A drone's electronics are cooled by a fan behind the flat front of its hull. This part covers that front, lets the air in and keeps fingers and rain off. Datum: middle of the front, x across, y up, z outward, mm.
- The front is 180 × 72.
- M3 × 14 screws at (±40, ±12.5) hold a slotted vent plate and this part together. They end in inserts 5 long, flush with the front.
- The vent plate is 88 × 38 × 1.5 with 3 mm corners. Its slots fill 68 × 26 and its face lies flush.
- The 40 mm fan is centred at (−66, 0). A foam filter, 42 × 40 × 8, lies on the hull before it and must be held lightly.
- Air comes both through the vent plate and straight in front of the fan.
- Water that gets in must run out.
- 100 a year.

The screws set the depth. Of their 14 mm, 5 belong in the insert, so the panel with its vent plate stands 9 mm high.

It is a hollow, faceted cap of laser-sintered PA12 with a 1.5 mm front, which needs no tool at this volume. A recess 1.5 mm deep takes the vent plate flush, with 0.3 mm of play all round. Behind it a 1.5 mm seat surrounds a 68 × 26 mm opening. Four 8 mm posts carry the screws' force straight to the hull, so the thin front isn't bent.

In front of the fan the wall is pierced in a six-sided pattern, which serves as its guard. A pad behind this guard reaches to 7 mm from the hull and so presses the 8 mm filter by 1 mm. Two notches in the lower rim, 6 mm wide and 3 mm deep, let water out. They reach 9 mm up from the underside, because at that depth the hollow begins only 8.2 mm up. Surface tension, 0.073 N/m round a mouth of 6 × 3 mm, can hold up to 7.4 mm of water, and the filter begins 16 mm above the underside. Notches only 0.8 mm deep could hold 21 mm, which would stand 5 mm up the filter.

CAD program (CadQuery, mm):

```python
"""End panel. The hull is closed behind it: vent and guard both lead to the fan's filter."""

import cadquery as cq

LOW = (True, True, False)
SIDES = (1, -1)
CLEAR = {2.5: 2.9, 3: 3.4, 4: 4.5, 5: 5.5}  # clearance holes
BODY_H = 72
NOSE_W = 180
WALL = 1.5
DRAIN_D = 3
PANEL_T = 9
PANEL_FACE = [(88, 21), (55, 27)]  # two points on the edge of its raised face, which runs on to x = 90; mirrored all round
VENT, VENT_T = (88, 38), 1.5
VENT_SCREWS = [(s * 40, t * 12.5) for s in SIDES for t in SIDES]
VENT_OPEN = (68, 26)
FAN_X = -66
CHEVRON = [(2, 0), (9.5, 13), (13.5, 7), (9.5, 0), (13.5, -7), (9.5, -13)]
FILTER = (42, 40, 8)  # pressed on the hull round the fan's bore


def end_cap():
    """The faceted shell, before its openings are cut."""
    ridge = (
        cq.Workplane("YZ")
        .polyline([(-BODY_H / 2, 1), (BODY_H / 2, 1), (PANEL_FACE[1][1], PANEL_T), (-PANEL_FACE[1][1], PANEL_T)])
        .close()
        .extrude(NOSE_W / 2, both=True)
    )
    cap = cq.Workplane("XY").rect(NOSE_W, BODY_H).extrude(1).union(ridge)
    for sx in SIDES:
        for sy in SIDES:
            a, b, c = [
                cq.Vector(sx * x, sy * y, z)
                for x, y, z in ((*PANEL_FACE[0], PANEL_T), (*PANEL_FACE[1], PANEL_T), (NOSE_W / 2, BODY_H / 2, 1))
            ]
            outward = (b - a).cross(c - a) * (-sx * sy)
            corner = cq.Workplane(cq.Plane(a, b - a, outward)).rect(200, 200).extrude(50)
            cap = cap.cut(corner)
    hollow = (
        cq.Workplane("XY")
        .rect(NOSE_W - 2 * WALL, BODY_H - 4 * WALL)
        .workplane(offset=PANEL_T - WALL)
        .rect(NOSE_W - 2 * WALL, 2 * (PANEL_FACE[0][1] - 1))
        .loft()
    )
    return cap.cut(hollow)


def cap_drains():
    """Notches through an end cap's lower rim, up into its hollow."""
    return (
        cq.Workplane("XY")
        .pushPoints([(s * 78, -BODY_H / 2) for s in SIDES])
        .box(2 * DRAIN_D, 12 * WALL, DRAIN_D, centered=LOW)  # if shallow, they would hold water up to the filter
    )


panel = (
    end_cap()
    .union(cq.Workplane("XY", origin=(0, 0, PANEL_T - VENT_T - WALL)).box(VENT[0] + 2, VENT[1] + 4, WALL, centered=LOW))
    .union(cq.Workplane("XY").pushPoints(VENT_SCREWS).circle(8 / 2).extrude(PANEL_T - WALL))
    .union(
        cq.Workplane("XY", origin=(FAN_X, 0, FILTER[2] - 1))  # it presses on the filter
        .box(FILTER[0], FILTER[1], 1, centered=LOW)
    )
    .cut(cap_drains())
)

vent_seat = (
    cq.Workplane("XY", origin=(0, 0, PANEL_T))
    .rect(VENT[0] + 0.6, VENT[1] + 0.6)
    .extrude(-VENT_T)
    .edges("|Z")
    .fillet(3.3)
)
vent_open = cq.Workplane("XY").rect(*VENT_OPEN).extrude(PANEL_T).edges("|Z").fillet(3)
vent_holes = cq.Workplane("XY").pushPoints(VENT_SCREWS).circle(CLEAR[3] / 2).extrude(PANEL_T)
panel = panel.cut(vent_seat).cut(vent_open).cut(vent_holes)

# the fan's six-sided guard
guard = cq.Workplane("XY", origin=(FAN_X, 0, PANEL_T))
chevron = guard.polyline(CHEVRON).close().extrude(-WALL - 2)
for turn in (60, 180, 300):
    panel = panel.cut(chevron.rotate((FAN_X, 0, 0), (FAN_X, 0, 1), turn))
for s in SIDES:
    for points in (
        ((16.5, 5), (19.5, 9), (19.5, 21), (16.5, 24), (11.5, 15)),
        ((-20.5, 1.5), (-14.5, 1.5), (-16.5, 7), (-12.5, 14), (-20.5, 14)),
        ((-8, 17), (4, 17), (1.5, 21.5), (-5.5, 21.5)),
    ):
        opening = (
            cq.Workplane("XY", origin=(FAN_X, 0, PANEL_T))
            .polyline([(x, s * y) for x, y in points])
            .close()
            .extrude(-WALL - 2)
        )
        panel = panel.cut(opening)

result = panel
```
